We need a foot for a 12 mm laboratory rod on the back of a bench instrument. The rod carries a clamp whose load puts 2.8 N m on it, and lifts out for storage.

Datum: a point on the rear wall's outer face, 14 mm above the bench. The wall has four 4.5 mm holes, 6.5 mm either side of the datum, at heights 8 and 63; M4 screws come through from inside and stand out 5 mm. The rod's axis must be 17 mm from the wall, and its foot 10 mm up. The end face has a 0.8 mm chamfer. A cover overhangs from a height of 83 mm, and the mains inlet's rim is 27 mm to one side.

The user locks the rod from behind with a knob on an M5 stud, 10 mm long, turned with 0.42 N m. Its shoulder ends up 33 mm from the wall. Splashes and cleaning liquid run down the rod. 1,000 a year.

A rod that carries 2.8 N m and still lifts out needs a long bore and a firm side screw. I use a block of 6061-T6, sawn from larger bar and milled to 30 × 24 × 73 mm, with its upright edges rounded to 3 mm and its top edges chamfered by 1.5 mm, then bored, drilled and tapped. It ends 10 mm below the cover and 3 mm short of the knob's shoulder.

The bore is 12.3 mm across and 63 mm deep. The screw pushes the rod against the side near the wall, so the bore is centred at 17.15 mm to bring the rod to 17.

The M5 thread lies 37 mm up and is 6.7 mm long. The screw presses with 0.42 / (0.2 × 0.005) = 420 N. Its shorter lever, down to the rod's chamfer, is 26 mm, which gives 11 N m fore and aft.

Four M4 threads, 7.5 mm deep, take the wall's screws; their pilot holes end about 3 mm from the bore. A 3 mm drain opens at the edge of the floor, partly under the rod's chamfer, so the rod can't close it.

The part in OpenSCAD (millimetres):

```openscad
// Rod socket.

$fn = 96;

ROD_D = 12;
ROD_X = 17;
SOCKET_W = 24;
SOCKET_L = 30;
SOCKET_Z = 14;
SOCKET_H = 73;
SOCKET_FLOOR = 10;
LOCK_Z = 51;
SOCKET_R = 3;
SOCKET_CHAMFER = 1.5;
SOCKET_BORE = 12.3;
LOCK_D = 5;
SOCKET_BOLTS = [for (y = [-6.5, 6.5], z = [8, 63]) [y, z]];
SOCKET_TAP = 7.5;
DRAIN_D = 3;  // in the socket's floor, under the rod's chamfer
DRAIN_R = 4.5;
BORE_X = ROD_X + (SOCKET_BORE - ROD_D) / 2;  // the lock knob presses the rod against the front of the bore
eps = 0.01;

module body() {
    hull()
        for (x = [SOCKET_R, SOCKET_L - SOCKET_R], y = [-1, 1] * (SOCKET_W / 2 - SOCKET_R))
            translate([x, y, 0]) {
                cylinder(r = SOCKET_R, h = SOCKET_H - SOCKET_CHAMFER);
                translate([0, 0, SOCKET_H - SOCKET_CHAMFER])
                    cylinder(r1 = SOCKET_R, r2 = SOCKET_R - SOCKET_CHAMFER, h = SOCKET_CHAMFER);
            }
}

module bolt_hole() {
    translate([0, 0, -eps]) {
        cylinder(d = 4, h = SOCKET_TAP + eps);  // M4
        cylinder(d = 3.3, h = SOCKET_TAP + 1.5 + eps);
    }
}

module socket() {
    difference() {
        body();
        translate([BORE_X, 0, SOCKET_FLOOR])
            cylinder(d = SOCKET_BORE, h = SOCKET_H - SOCKET_FLOOR + eps);
        translate([BORE_X + DRAIN_R, 0, -eps])
            cylinder(d = DRAIN_D, h = SOCKET_FLOOR + 2 * eps);
        translate([ROD_X, 0, LOCK_Z - SOCKET_Z])
            rotate([90, 0, 90])
                cylinder(d = LOCK_D, h = SOCKET_L);  // M5
        for (p = SOCKET_BOLTS)
            translate([0, p[0], p[1]])
                rotate([90, 0, 90])
                    bolt_hole();
    }
}

socket();
```
